Doses in an analyzer are measured by a 6.48 mm plunger that moves inside this part, which stands on a flat bridge. Heights are from the bridge: the plunger's tip travels from 9 to 39 mm and may overrun to 40; a boss 12 mm across and 1.5 mm high carries a lip seal, whose flange is 11.8 mm across and 0.5 mm thick and whose body above it is 9.5 mm across and 2.7 mm long. Two M3 screws enter the bridge 12.5 mm either side of the axis. A flush valve, 14 mm across, comes in level at 13 mm, square to the screws' line, and the probe's line leaves at the top; both have 1/4-28 flat-bottom fittings that need ports 8 mm deep. Water reaches 6 bar, trapped air must be visible, and the need is 200 a year.

Air has to be seen, so the barrel is clear: cast acrylic rod, turned, then polished in the bore and outside, as turning leaves it dull. At 200 a year no mould is needed.

The seal does the sealing, so the bore need not fit the plunger. It is 7.6 mm across, which leaves 0.56 mm all round for flushing water, and ends 1 mm above the plunger's overrun. Water enters low and leaves at the top, which carries bubbles out.

The upper body is 18 mm across. At 6 bar its hoop stress is 0.6 × (81 + 14.4) / (81 - 14.4), or 0.9 MPa. The side port is 8 mm deep and would break into the bore there, so the lower 20 mm is 32 mm across, which leaves 4.2 mm behind the port. The same flange takes the two screws. The mouth is stepped, 12 and then 9.5 mm, so that the boss centres the barrel and clamps the seal's flange. The boss's 1.5 and the flange's 0.5 mm would just fill a 12 mm step 2 mm deep; nothing would squeeze the flange, and the seal could shift with the plunger. So that step is 1.9 mm deep, which squeezes the flange by 0.1 mm. The 9.5 mm bore ends at 5 mm, clear of the seal's top at 4.7 mm.

CAD program (CadQuery, mm):

```python
"""Pump barrel. The seal is clamped in its mouth. The flush valve screws into its side and the probe's PTFE line into its top, so no soft hose lies in the metered volume."""

import cadquery as cq


def pair(x, y):
    return [(x, y), (x, -y)]


CORE = {2.5: 2.05, 3: 2.5, 4: 3.3, 5: 4.2, 6.35: 5.5}
CLEAR = {2.5: 2.9, 3: 3.4, 4: 4.5, 5: 5.5}
LEAD_IN = 0.4
BARREL_L = 53
BARREL_D = 18
BARREL_FLANGE = 20
BARREL_INLET = 13
BARREL_SCREWS = pair(0, 12.5)
BARREL_FLANGE_D, PORT_DEPTH, PORT_THREAD_L, PORT_BORE = 32, 8, 6.5, 1.5  # 1/4-28 flat-bottom ports
GLAND_D, GLAND_H, SEAL_D, SEAL_L, SEAL_FLANGE = 12, 1.5, 9.5, 3, 0.5
SEAL_SQUEEZE = 0.1  # the step is so much shallower than boss and flange together


def turn(*profile):
    """The solid of a profile of (radius, z) about Z."""
    return cq.Workplane("XZ").polyline(profile).close().revolve(360, (0, 0), (0, 1))


r, foot, gland, room, port = BARREL_D / 2, BARREL_FLANGE_D / 2, GLAND_H + SEAL_FLANGE, BARREL_L - 12, BARREL_L - PORT_DEPTH
p = turn(
    (GLAND_D / 2 + LEAD_IN, 0),
    (foot, 0),
    (foot, BARREL_FLANGE),
    (r, BARREL_FLANGE),
    (r, BARREL_L - 0.5),
    (r - 0.5, BARREL_L),
    (3.175, BARREL_L),
    (3.175, BARREL_L - PORT_THREAD_L),
    (CORE[6.35] / 2, BARREL_L - PORT_THREAD_L),
    (CORE[6.35] / 2, port),
    (PORT_BORE / 2, port),
    (PORT_BORE / 2, room + 1.1),
    (3.8, room),
    (3.8, gland + SEAL_L),
    (SEAL_D / 2, gland + SEAL_L),
    (SEAL_D / 2, gland - SEAL_SQUEEZE),
    (GLAND_D / 2, gland - SEAL_SQUEEZE),
    (GLAND_D / 2, LEAD_IN),
)
p = p.cut(cq.Workplane("XY").pushPoints(BARREL_SCREWS).circle(CLEAR[3] / 2).extrude(BARREL_FLANGE))
for d, depth in ((6.35, PORT_THREAD_L), (CORE[6.35], PORT_DEPTH), (PORT_BORE, foot)):
    p = p.cut(cq.Workplane("YZ", origin=(foot, 0, BARREL_INLET)).circle(d / 2).extrude(-depth))

result = p
```
